Seal the lid of a small hydraulic oil tank. The lid and the tank's rim are flat, 300 x 380 mm outside with 10 mm corners. The rim's opening is 240 x 320 mm, also with 10 mm corners. The lid is 6 mm steel.

Seven M6 screws clamp them. From the centre, with x along the 300 mm side, they lie at (-140, 180), (0, 180), (140, 180), (140, 0), (-140, -180), (0, -180) and (140, -180). Once tightened, the gap between the faces is to be 2 mm.

The tank breathes, so there is splash but no pressure. Oil reaches 70 C; rain and dust must stay out. The lid comes off for service. Sixty a year.

Hot mineral oil decides the material: NBR resists it. With flat faces and no pressure, a gasket cut from sheet is enough, and it needs no mould at 60 a year.

The sheet is 2.5 mm thick. In the 2 mm gap it is squeezed by 0.5 mm, a fifth of its thickness, which takes up small waves in the welded rim. The outline follows the rim inside and out, so the band is 30 mm wide and cannot hang into the opening.

The screw holes are 6.6 mm, and at least 16.7 mm of rubber remains between each hole and the oil. The brief's seven screws leave one 360 mm span without a middle screw; there the seal would depend on the lid's stiffness, and 6 mm of steel is not enough. Squeezed by a fifth, even soft NBR pushes back with about 0.5 MPa, or 15 N per mm of the band's length. With half the lid's width taken as a beam held at both ends, that would bow it by 1.2 mm if the push stayed the same. It would ease as the lid lifts, and the two would settle with the lid bowed by about 0.4 mm. The gap there would be 2.4 mm instead of 2, and the 0.1 mm of squeeze left would be too little for the rim's waves, so rain could creep in. The gasket therefore has an eighth 6.6 mm hole, at (-140, 0). The tank's designer is asked for an eighth M6 screw there, with a 6.6 mm hole in the lid and an M6 thread in the rim. The longest span is then 180 mm, and the same push bows the lid by less than 0.1 mm.

The model, in OpenSCAD:

```openscad
// Tank gasket.

$fn = 96;

TANK_L = 260;
TANK_W = 340;
RIM_OUT = 20;
RIM_IN = 10;
GASKET_T = 2.5;
LID_L = TANK_L + 2 * RIM_OUT;
LID_W = TANK_W + 2 * RIM_OUT;
LID_SCREWS = [
    for (i = [-1:1], j = [-1:1])
        if (i != 0 || j != 0)
            [i * (LID_L - RIM_OUT) / 2, j * (LID_W - RIM_OUT) / 2]
];  // eight, so that no span is over 180

thickness = GASKET_T;
hole = 6.6;

module rounded_rectangle(length, width, radius) {
    offset(r = radius)
        square([length - 2 * radius, width - 2 * radius], center = true);
}

// Round holes, to be cut from a profile.
module holes(places, diameter) {
    for (p = places)
        translate(p)
            circle(d = diameter);
}

linear_extrude(height = thickness)
    difference() {
        rounded_rectangle(LID_L, LID_W, 10);
        rounded_rectangle(TANK_L - 2 * RIM_IN, TANK_W - 2 * RIM_IN, 10);
        holes(LID_SCREWS, hole);
    }
```
